At the inner end of a valve's solenoid coil, flux has to pass from the steel can into the 23 mm steel core tube, and the same joint must keep water out to IP65. The can is 42 mm inside, its rim ends 0.4 mm short of the valve's flat end face, and its far end is 1.5 mm thick round a 23.2 mm hole; the part between can and tube rests on the valve's face, backs the winding's bobbin on its other side, and houses an O-ring of 23 mm bore and 2 mm cord against that face. A nut clamps the coil with about 900 N, service staff slide it on and off over the tube, workshop air reaches 50 °C, and 4,000 pieces are needed a year.

This washer is a flux path first and a seal housing second. It is turned from free-cutting steel 11SMnPb30, which is magnetic, and zinc plated against damp air.

The outside is 42 mm to fit the can, and the 23.2 mm bore leaves 0.1 mm a side on the core tube. The washer is 4 mm thick, so 3.6 mm of it lies inside the can's rim and the rest stands out to meet the valve.

A recess, 28.5 mm across and 1.5 mm deep, holds the O-ring. It squeezes the 2 mm cord by 25 % when the washer seats on the valve's face.

Behind the recess, a 0.5 mm bevel at 45° helps the coil over the tube. That leaves 2 mm of full bore, or π × 23.2 × 2 = 146 mm² for the flux. The can's far end has only π × 23.2 × 1.5 = 109 mm², so the washer isn't the bottleneck.

The part in FreeCAD (millimetres):

```python
"""Yoke washer."""

from math import radians, tan
import FreeCAD as App
import Part
from FreeCAD import Vector

UP = Vector(0, 0, 1)
CAN_D = 45
CAN_T = 1.5
COIL_BORE = 23.2
YOKE_T = 4
COIL_SEAT = dict(d=28.5, depth=1.5)
YOKE_LEAD = 0.5


def rod(d, start, end):
    """A cylinder along z."""
    return Part.makeCylinder(d / 2, end - start, Vector(0, 0, start))


def lead_in(place, way, d, mouth, angle):
    """A cone that steers the core tube into a bore of d."""
    return Part.makeCone(mouth / 2, d / 2, (mouth - d) / 2 / tan(radians(angle)), place, way)


def sleeve(outer, inner, length):
    return rod(outer, 0, length).cut(rod(inner, 0, length))


part = sleeve(CAN_D - 2 * CAN_T, COIL_BORE, YOKE_T)
part = part.cut(rod(COIL_SEAT["d"], 0, COIL_SEAT["depth"]))
part = part.cut(lead_in(Vector(0, 0, COIL_SEAT["depth"]), UP, COIL_BORE, COIL_BORE + 2 * YOKE_LEAD, 45))

result = part.removeSplitter()
Part.show(result)
```
